This is the floor of a stackable incubator cabinet and its inner frame. Datum: middle of its lower front edge, x sideways, y back, z up.

- Tube uprights, 20 x 20 x 2 mm, stand at x ±508, y 100 and 578. Each brings 750 N.
- Under the uprights the floor rests on the stand's 50 mm tubes, x ±485 to ±535, or on the roof of the cabinet below, which lies on steel rails, x ±498 to ±528.
- Two cross channels, 75 mm wide inside, lie on it at y 160 and 521. Lifting bars enter their ends, up to z 27.
- 10 mm pins enter at x ±518, y 35; their spacing varies. M6 bolts follow at y 690.
- Side walls continue it from z 83.5, outer faces at x ±533.8.
- Front frame: y 2.7. Rear cover: y 723.8.
- 3.5 mm tapping screws enter each side at (y, z) 66, 23.5; 577, 23.5; 705, 15.
- Keep the sides open above z 20 before y 56, above z 40 behind y 590.
- A 13.5 mm drain hose leaves at x -400, z 18.

600 a year.

The floor locates the cabinet and ties the frame's feet together. I make it as one tray of 1.5 mm DC01, laser-cut and bent, and powder-coated once the frame is welded.

Thin sheet is enough because the stack's weight only squeezes it: 750 N / 137 mm² = 5.5 MPa under each upright.

- **Edges.** The sides stand 83 mm high to meet the walls. Front and back turn up 25 mm, which stiffens the floor.
- **Pins.** The right pin has a round 10.5 mm hole and fixes the position. The left has a slot 16.5 mm long, which takes up 3 mm of error in spacing either way. The bolts get 11 mm holes for the same reason.
- **Lifting.** Four notches, 75 mm wide and 27 mm high, open the channel ends.
- **Access.** The sides drop to 20 mm at the front corners and 40 mm at the back.
- **Drain.** A 20 mm notch in the rear edge clears the hose.

The part in OpenSCAD (millimetres):

```openscad
// Pan.

$fn = 96;

HALF = 535;
DEPTH = 725;
HEIGHT = 530;
SKIN = 1.2;
PAN = 1.5;
SIDE = HALF - SKIN;
FACE = SKIN + PAN;
BACK = DEPTH - SKIN;
PAN_TOP = 83;
SIDE_END = 590;
BAY = 56;
SCREW_Z = [for (k = [-1.5, -0.5, 0.5, 1.5]) HEIGHT / 2 + 161 * k];
POST_SCREWS = [for (z = SCREW_Z) [66, z]];
COVER_SCREWS = concat([for (z = SCREW_Z) [577, z]], [[705, 15], [705, HEIGHT - 15]]);
PILOT = 2.8;
NOTCH_Y = [160, 521];
NOTCH_W = 75;
NOTCH_H = 27;
PIN_X = 518;
PIN_Y = 35;
BOLT_Y = DEPTH - PIN_Y;
ROOM = 465;
DRAIN_AT = [-400, -22];
BOTH = [-1, 1];
eps = 0.1;

module block(xs, ys, zs) {
    translate([min(xs), min(ys), min(zs)])
        cube([abs(xs[1] - xs[0]), abs(ys[1] - ys[0]), abs(zs[1] - zs[0])]);
}

// Upright area from a to b, its two bottom corners rounded.
module trough(a, b, h, r) {
    hull() {
        for (x = [a + r, b - r])
            translate([x, r]) circle(r);
        translate([a, h - 1]) square([b - a, 1]);
    }
}

// Sheet bent up at both ends, a and b being its outer faces.
module bent(a, b, h) {
    difference() {
        trough(a, b, h, 2 * PAN);
        translate([0, PAN]) trough(a + PAN, b - PAN, h, PAN);
    }
}

// Upright hole through the floor.
module floor_hole(d, x, y) {
    translate([x, y, -eps]) cylinder(d = d, h = PAN + 2 * eps);
}

difference() {
    union() {
        translate([0, BACK - 4, 0]) rotate([90, 0, 0])
            linear_extrude(BACK - FACE - 8) bent(-SIDE, SIDE, PAN_TOP);
        translate([-ROOM, 0, 0]) rotate([90, 0, 90])
            linear_extrude(2 * ROOM) bent(FACE, BACK, 25);
    }

    block([-HALF, HALF], [SIDE_END, DEPTH], [40, HEIGHT]);
    for (s = BOTH) {
        for (y = NOTCH_Y)
            block([s * (HALF - 50), s * HALF], [y - NOTCH_W / 2, y + NOTCH_W / 2], [-1, NOTCH_H]);
        block([s * (HALF - 10), s * HALF], [0, BAY], [20, HEIGHT]);
    }
    block([DRAIN_AT.x - 10, DRAIN_AT.x + 10], [DEPTH - 10, DEPTH], [9, HEIGHT]);  // for the drain

    for (q = concat(POST_SCREWS, COVER_SCREWS))
        if (q[1] < PAN_TOP)
            translate([-HALF, q[0], q[1]]) rotate([0, 90, 0])
                cylinder(d = PILOT, h = 2 * HALF);

    // slot and wide holes take a welded frame's scatter
    hull()
        for (s = BOTH)
            floor_hole(10.5, -PIN_X + s * 6 / 2, PIN_Y);
    floor_hole(10.5, PIN_X, PIN_Y);
    for (s = BOTH)
        floor_hole(11, s * PIN_X, BOLT_Y);
}
```
